Under a plastic shelf of a gas grill hangs the propane regulator, with the cylinder screwed into it from below. We need the piece that holds the regulator to the shelf.

Datum: the regulator's axis, upright, and its flat mounting face, which looks down.

- Regulator: 56 mm across above that face. Below it a 30 mm neck reaches down 32 mm. Two M4 holes in the face lie 23 mm to either side of the axis.
- Shelf: four posts end level with the face, at 23 mm along the line of the M4 holes and 24 mm across it. They take 4.2 mm screws from below.
- Keep clear below 25 mm under the face, where the cylinder comes.

Regulator and full cylinder weigh about 11 N. Screwing a cylinder in by hand twists with about 3 N m. Outdoors, shaded from rain. 30,000 a year.

All six screws end in one plane, so a flat plate across the posts does the job, with the regulator's face resting on top. It is blanked from 1.5 mm galvanised sheet, which needs no paint in this place.

A 34 mm hole lets the 30 mm neck through. The six screw holes are 5 mm, which allows for moulding scatter in the posts.

The twist is the main load. Over four posts 33 mm from the axis, 3 N m comes to about 23 N a screw.

Two opposite sides are bent down 10 mm to stiffen the plate, which ends well above the cylinder. They stand 34 mm from the axis, so the nearest holes are 4.5 mm clear of the bends and stay round. The plate is 62 mm long.

CAD program (OpenSCAD, mm):

```openscad
// Regulator bracket, drawn upside down: z = 0 is the face that the regulator rests on, and +z points down in use.

$fn = 96;

SIDES = [-1, 1];
CLEAR = 5;
REGULATOR_SCREW_Y = 23;
REGULATOR_POST = [24, 23];
BRACKET_SHEET = 1.5;
eps = 0.1;

// Rectangle standing on y = 0, with its two bottom corners rounded.
module round_bottom(width, height, r) {
    step = 360 / $fn;
    polygon(concat(
        [for (a = [180 : step : 270]) [-width / 2 + r + r * cos(a), r + r * sin(a)]],
        [for (a = [270 : step : 360]) [width / 2 - r + r * cos(a), r + r * sin(a)]],
        [[width / 2, height], [-width / 2, height]]
    ));
}

module regulator_bracket() {
    half = REGULATOR_POST[0] + 10;
    length = REGULATOR_POST[1] + 8;
    height = 10;
    screws = [for (side = SIDES) [side * REGULATOR_SCREW_Y, 0]];
    posts = [for (sx = SIDES, sy = SIDES) [sy * REGULATOR_POST[1], sx * REGULATOR_POST[0]]];

    difference() {
        intersection() {
            rotate([90, 0, 90])
                linear_extrude(height = 2 * length + 2, center = true)
                    round_bottom(2 * half, height + eps, 2 * BRACKET_SHEET);
            // rounded flange corners
            translate([0, 0, height])
                rotate([-90, 0, 0])
                    linear_extrude(height = 2 * half + 2, center = true)
                        round_bottom(2 * length, height + eps, 3);
        }
        // inside
        translate([0, 0, BRACKET_SHEET])
            rotate([90, 0, 90])
                linear_extrude(height = 2 * length + 4, center = true)
                    round_bottom(2 * (half - BRACKET_SHEET), height, BRACKET_SHEET);
        translate([0, 0, -eps])
            cylinder(d = 34, h = BRACKET_SHEET + 2 * eps);
        for (p = concat(screws, posts))
            translate([p[0], p[1], -eps])
                cylinder(d = CLEAR, h = BRACKET_SHEET + 2 * eps);
    }
}

regulator_bracket();
```
